This upright holds an ultrasonic distance sensor of about 10 g at the front of an indoor teaching rover, 1,000 a year. Heights count from the top of a 3 mm foot plate: the sensor's eyes are centred at 38 mm and need two 17 mm openings 26 mm apart, with two M3 screws 53 mm apart on the same line, beyond the ends of its 45 mm board. The foot has two slots of 5.3 x 3.3 mm, 13 mm apart, and between them an M3 bolt comes up to 6 mm, with a plain nut 5.5 mm across flats and 2.4 mm thick; nothing may stand out below the foot, which can also sit on a servo horn.

A flat upright can hold the sensor and stand in the slots without a bend, so I laser-cut it from 3 mm acrylic. Two tabs, 5 mm wide, locate it. They are 2.7 mm long and end inside the 3 mm foot, so the foot still lies flat on a servo horn.

The bolt runs up a 3.4 mm slot into a nut held in a 5.8 x 2.7 mm pocket. The pocket starts 3.4 mm above the foot, so the nut's top is at 5.8 mm and the bolt fills its thread. The slot goes on to 11 mm. The stem is 20 mm wide, which leaves 14.2 mm of acrylic beside the pocket.

The head is 63 x 25 mm with round ends. That leaves 4 mm above and below each eye and 3.1 mm on either side of the 3.8 mm screw holes. The screws' centres lie 4 mm beyond the ends of the board, so each screw needs a washer 12 mm across, which laps 2 mm over the board and clamps it. A 13 x 20 mm window joins the two eyes and leaves 2.5 mm above it.

The model, in FreeCAD:

```python
"""Mast. It lies flat, with its height along +y. The origin is on top of the foot."""

import math

import FreeCAD as App
import Part
from FreeCAD import Vector

SHEET = 3  # cast acrylic
M3_FREE = 3.4
DECK_TOP = 129
HEAD_W, HEAD_H, HEAD_Z = 63, 25, 170
EYE_D, EYE_PITCH = 17, 26  # HC-SR04 ultrasonic sensor
WINDOW = (13, 20)
SENSOR_PITCH, SENSOR_HOLE = 53, 3.8
STEM_W = 20
TAB_W, TAB_L, TAB_PITCH = 5, 2.7, 13  # they end inside the foot, so that mast and foot can move onto a servo's horn
T_SLOT_H, NUT_POCKET, NUT_POCKET_Z = 11, (5.8, 2.7), 3.4  # ISO 4032 M3 nut

eye_level = HEAD_Z - DECK_TOP - SHEET
up = Vector(0, 0, SHEET)

# head, with round ends
x = (HEAD_W - HEAD_H) / 2
low, high = eye_level - HEAD_H / 2, eye_level + HEAD_H / 2
outline = Part.Wire([
    Part.LineSegment(Vector(-x, low, 0), Vector(x, low, 0)).toShape(),
    Part.Arc(Vector(x, low, 0), Vector(HEAD_W / 2, eye_level, 0), Vector(x, high, 0)).toShape(),
    Part.LineSegment(Vector(x, high, 0), Vector(-x, high, 0)).toShape(),
    Part.Arc(Vector(-x, high, 0), Vector(-HEAD_W / 2, eye_level, 0), Vector(-x, low, 0)).toShape(),
])
head = Part.Face(outline).extrude(up)

# stem and tabs
parts = [Part.makeBox(STEM_W, eye_level, SHEET, Vector(-STEM_W / 2, 0, 0))]
for side in (-1, 1):
    corner = Vector(side * TAB_PITCH / 2 - TAB_W / 2, -TAB_L, 0)
    parts.append(Part.makeBox(TAB_W, TAB_L, SHEET, corner))
mast = head.multiFuse(parts).removeSplitter()

# window and eyes are one opening
x = WINDOW[0] / 2
low, high = eye_level - WINDOW[1] / 2, eye_level + WINDOW[1] / 2
dy = math.sqrt((EYE_D / 2) ** 2 - (EYE_PITCH / 2 - x) ** 2)  # where the eyes meet the window's sides
eye_x = (EYE_PITCH + EYE_D) / 2
opening = Part.Wire([
    Part.makePolygon([
        Vector(-x, eye_level + dy, 0),
        Vector(-x, high, 0),
        Vector(x, high, 0),
        Vector(x, eye_level + dy, 0),
    ]),
    Part.Arc(Vector(x, eye_level + dy, 0), Vector(eye_x, eye_level, 0), Vector(x, eye_level - dy, 0)).toShape(),
    Part.makePolygon([
        Vector(x, eye_level - dy, 0),
        Vector(x, low, 0),
        Vector(-x, low, 0),
        Vector(-x, eye_level - dy, 0),
    ]),
    Part.Arc(Vector(-x, eye_level - dy, 0), Vector(-eye_x, eye_level, 0), Vector(-x, eye_level + dy, 0)).toShape(),
])
mast = mast.cut(Part.Face(opening).extrude(up))

for side in (-1, 1):
    centre = Vector(side * SENSOR_PITCH / 2, eye_level, 0)
    mast = mast.cut(Part.makeCylinder(SENSOR_HOLE / 2, SHEET, centre))

# T-slot for screw and nut
mast = mast.cut(Part.makeBox(M3_FREE, T_SLOT_H, SHEET, Vector(-M3_FREE / 2, 0, 0)))
mast = mast.cut(Part.makeBox(*NUT_POCKET, SHEET, Vector(-NUT_POCKET[0] / 2, NUT_POCKET_Z, 0)))

result = mast
Part.show(result)
```
